Design the first pinion of a servo's gear train, the one on the motor shaft. It turns at up to 19,700 rpm and passes on 7.9 mN m when the motor stalls.

All heights are from the motor's front face. The 1.2 mm shaft ends at 3.2 mm, and its last 2 mm carry a straight knurl 1.26 mm across. The motor's pilot boss reaches up to 1 mm. The driven wheel lies between 1.8 and 3 mm: 54 teeth, module 0.3, 20 degrees, profile shift -0.3, tip diameter 16.6 mm, on centres of 9.5 mm. It must run six times slower than the motor.

The pinion works inside a bore 4.8 mm across, open on the wheel's side and closed at 3.6 mm. The motor's shaft is passed up through that bore with the pinion already on it. Yearly need: 100,000.

Six to one against 54 teeth means nine teeth, few enough to be undercut. A profile shift of +0.47 module avoids that, and the tip is trimmed to 3.5 mm so that the teeth do not end in a point. It passes the 4.8 mm bore with room to spare.

The tooth force is small: 7.9 mN m / 1.36 mm = 5.8 N. Brass C360 is strong enough, and it lets the knurl bite without splitting the pinion. The 1.2 mm bore leaves 0.5 mm of metal under the tooth roots, and the 1.26 mm knurl gives the grip.

The pinion is turned from rod and hobbed straight through. At 2 mm long it covers the whole knurl, from 1.2 to 3.2 mm, and overlaps the 1.2 mm wheel by 0.6 mm below and 0.2 mm above. The top edge has a 0.15 mm chamfer.

The part in CadQuery (millimetres):

```python
"""Motor pinion. Its lower end lies on z = 0, which is 1.2 mm above the motor's front face."""

import math
import cadquery as cq


class Gear:
    def __init__(self, teeth, module, shift, tip, thinned):
        self.teeth = teeth
        self.module = module
        self.shift = shift
        self.tip = tip
        self.thinned = thinned


PRESSURE_ANGLE = 20
LITTLE = 0.015
OVERCUT = 0.03  # tooth outlines run so far past the turned blank
MOTOR_PINION = Gear(9, 0.3, 0.47, 3.5, LITTLE)
MOTOR_PINION_L = 2
SPIGOT_LEAD = 0.15
TOOTH_CHAMFER = 0.15
MOTOR_PINION_BORE = 1.2


def pitch_d(gear):
    return gear.module * gear.teeth


def root_d(gear):
    return gear.module * (gear.teeth - 2.5 + 2 * gear.shift)


def spigot_d(gear):
    """Diameter of a spigot, where a pinion has one: teeth turned down to the middle of their working depth. The motor pinion has none."""
    return gear.module * (gear.teeth + 2 * gear.shift)


def polar(radius, degrees):
    return radius * math.cos(math.radians(degrees)), radius * math.sin(math.radians(degrees))


def half_tooth(gear, radius):
    """Half the angle that an involute tooth covers at a radius, in degrees."""
    involute = lambda a: math.tan(a) - a
    pressure = math.radians(PRESSURE_ANGLE)
    thick = gear.module * (math.pi / 2 + 2 * gear.shift * math.tan(pressure)) - gear.thinned
    base = pitch_d(gear) / 2 * math.cos(pressure)
    return math.degrees(thick / pitch_d(gear) + involute(pressure) - involute(math.acos(min(1, base / radius))))


def toothed(gear, tip=None, root=None):
    """The outline of a spur gear, a tooth on +x; tip and root cut it short."""
    high, low = (tip or gear.tip) / 2, (root or root_d(gear)) / 2
    foot = max(low, pitch_d(gear) / 2 * math.cos(math.radians(PRESSURE_ANGLE)))
    middle = (foot + high) / 2
    step = 360 / gear.teeth
    land, gap = half_tooth(gear, high), half_tooth(gear, low)
    waist, base = half_tooth(gear, middle), half_tooth(gear, foot)
    outline = cq.Workplane("XY").moveTo(*polar(low, -gap))
    for k in range(gear.teeth):
        a = k * step
        if foot > low:
            outline = outline.lineTo(*polar(foot, a - base))
        outline = (
            outline.threePointArc(polar(middle, a - waist), polar(high, a - land))
            .threePointArc(polar(high, a), polar(high, a + land))
            .threePointArc(polar(middle, a + waist), polar(foot, a + base))
        )
        if foot > low:
            outline = outline.lineTo(*polar(low, a + gap))
        outline = outline.threePointArc(polar(low, a + step / 2), polar(low, a + step - gap))
    return outline.close()


def turned(*corners):
    """A round piece about z, from (diameter, z) corners of its half section."""
    return (
        cq.Workplane("XZ")
        .polyline([(d / 2, z) for d, z in corners])
        .close()
        .revolve(360, (0, 0, 0), (0, 1, 0))
    )


def pinion_profile(gear, length, spigot):
    """(diameter, z) along the outside of a pinion with a spigot, from the spigot's end on z = 0 up; the motor pinion takes only the last two corners."""
    stub, tip = spigot_d(gear), gear.tip
    return [(stub - 2 * SPIGOT_LEAD, 0), (stub, SPIGOT_LEAD), (stub, spigot), (tip, spigot), (tip, length - TOOTH_CHAMFER), (tip - 2 * TOOTH_CHAMFER, length)]


MOTOR_PINION_PROFILE = [(MOTOR_PINION.tip, 0), *pinion_profile(MOTOR_PINION, MOTOR_PINION_L, 0)[-2:]]
gear = MOTOR_PINION
profile = MOTOR_PINION_PROFILE
bore = MOTOR_PINION_BORE

length = profile[-1][1]
blank = turned((bore, 0), *profile, (bore, length))
result = blank.intersect(toothed(gear, gear.tip + OVERCUT).extrude(length))
```
